Electronics on top of a cargo drone need shelter from rain and rotor wash. A satellite aerial is among them and must see the sky.

- Datum: the front mast's axis at the deck's top face; y aft, z up.
- M5 nuts in the surface below: x = ±179, y = 260, 440, 620, 800, 980.
- Flight computer: 150 x 110 mm, top at z = 63, centred at y = 840, with plugs fore and aft.
- Radio: 110 x 70 x 30 mm at x = -70, y = 710. Aerial: 70 x 70 x 22 mm at x = 80, y = 710.
- Cable grommets, 46 mm wide: (0; 955) and (-100; 628).
- The mast's fairing stands before the front, its wall reaching y = 143 at the middle and y = 136 at its corners, which are at x = ±152 at the foot.
- Downwash: 390 Pa.
- 30 a year, with low tool cost.

Metal or carbon would shield the aerial, so the cover is plastic. Vacuum-formed ABS needs one open mould, which suits 30 a year.

The shape has to leave that mould. The sides lean in from ±172 mm at the foot to ±132 mm at the top, the rear slopes, and the upper edges are rounded to 14 mm. A flat flange runs out to ±186 mm and carries ten 5.5 mm screw holes over the nuts.

The front is cut open at y = 148, just short of the fairing. That alone wouldn't keep out rain and rotor wash: the slot between them is 5 mm at the middle and nearly 20 mm at the feet, where the fairing is narrower than the cover. So a strip of soft closed-cell EPDM foam, 30 mm thick and 60 mm wide, closes it. It is fixed with contact adhesive round the inside of the front edge, in three lengths mitred at the upper corners, and stands out 20 mm forward, to y = 128. The fairing squeezes it by 143 - 128 = 15 mm at the middle and 136 - 128 = 8 mm at the corners. At the feet it reaches in to about x = ±139, which is 13 mm behind the fairing's corners, and its ends are left 5 mm long to press on the surface below. The cover is set down 20 mm aft of its place and slid forward before it is screwed on, so that the fairing doesn't drag the foam off. At the rear the flange ends at y = 1,030, beyond the last grommet. The roof rises aft to about 124 mm, leaving nearly 60 mm over the flight computer for plugs and cables.

The wall is 2.75 mm. Even if the 264 mm wide roof were a flat, simply supported strip, downwash would stress it by only about 3 MPa.

The part in CadQuery (millimetres):

```python
"""Hump cover. z = 0 is the deck's top face; the front mast's axis is at y = -1500."""

import cadquery as cq

CLEAR = {3: 3.4, 4: 4.5, 5: 5.5, 6: 6.6, 8: 9, 10: 11, 12: 13.5}
SKIN = 2.75
HUMP = (((-1400, 0), (-1400, 80), (-1050, 112), (-595, 124), (-495, 0)), 172, 132, (-1352, -470))
COVER_R, COVER_FLANGE = 14, 14
HUMP_SCREWS = (-880, -700, -520)
NOSE_SCREWS = (-1060, -1240)
SIDES = (1, -1)


def between(lo, hi):
    size = [b - a for a, b in zip(lo, hi)]
    return cq.Workplane("XY").box(*size, centered=False).translate(lo)


def cover_body(cover, inset):
    """A top cover as a solid on z = 0, inset from its outside."""
    side, foot, top, _ = cover
    high = max(h for _, h in side)
    down = lambda p, q: (p[0] + (p[0] - q[0]) * 0.3, -q[1] * 0.3)
    profile = (
        cq.Workplane("YZ")
        .moveTo(*side[1])
        .threePointArc(side[2], side[3])
        .lineTo(*down(side[4], side[3]))
        .lineTo(*down(side[0], side[1]))
        .close()
    )
    lean = (foot - top) / high
    low_x, high_x = foot + 60 * lean, top - 20 * lean
    section = (
        cq.Workplane("XZ")
        .polyline([(low_x, -60), (high_x, high + 20), (-high_x, high + 20), (-low_x, -60)])
        .close()
    )
    if inset:
        profile = profile.offset2D(-inset, "intersection")
        section = section.offset2D(-inset, "intersection")
    return (
        profile.extrude(foot + 20, both=True)
        .intersect(section.extrude(1500, both=True))
        .edges()
        .filter(lambda e: e.BoundingBox().zmax > 20)
        .fillet(COVER_R - inset)
        .union(between((-foot - 60, side[0][0] - 60, -50), (foot + 60, side[4][0] + 70, SKIN - inset)))
    )


def cover_screws(cover, rows):
    return [(side * (cover[1] + COVER_FLANGE / 2), y) for y in rows for side in SIDES]


cover = HUMP
rows = HUMP_SCREWS + NOSE_SCREWS

_, foot, _, (start, end) = cover  # at its start the cover is open; a glued foam strip closes it against the fairing
outer, inner = cover_body(cover, 0), cover_body(cover, SKIN)
screw_holes = (
    cq.Workplane("XY", origin=(0, 0, SKIN + 1))
    .pushPoints(cover_screws(cover, rows))
    .circle(CLEAR[5] / 2)
    .extrude(-5)
)

result = (
    outer.cut(inner)
    .intersect(between((-foot - COVER_FLANGE, start, -1), (foot + COVER_FLANGE, end, 200)))
    .cut(screw_holes)
)
```
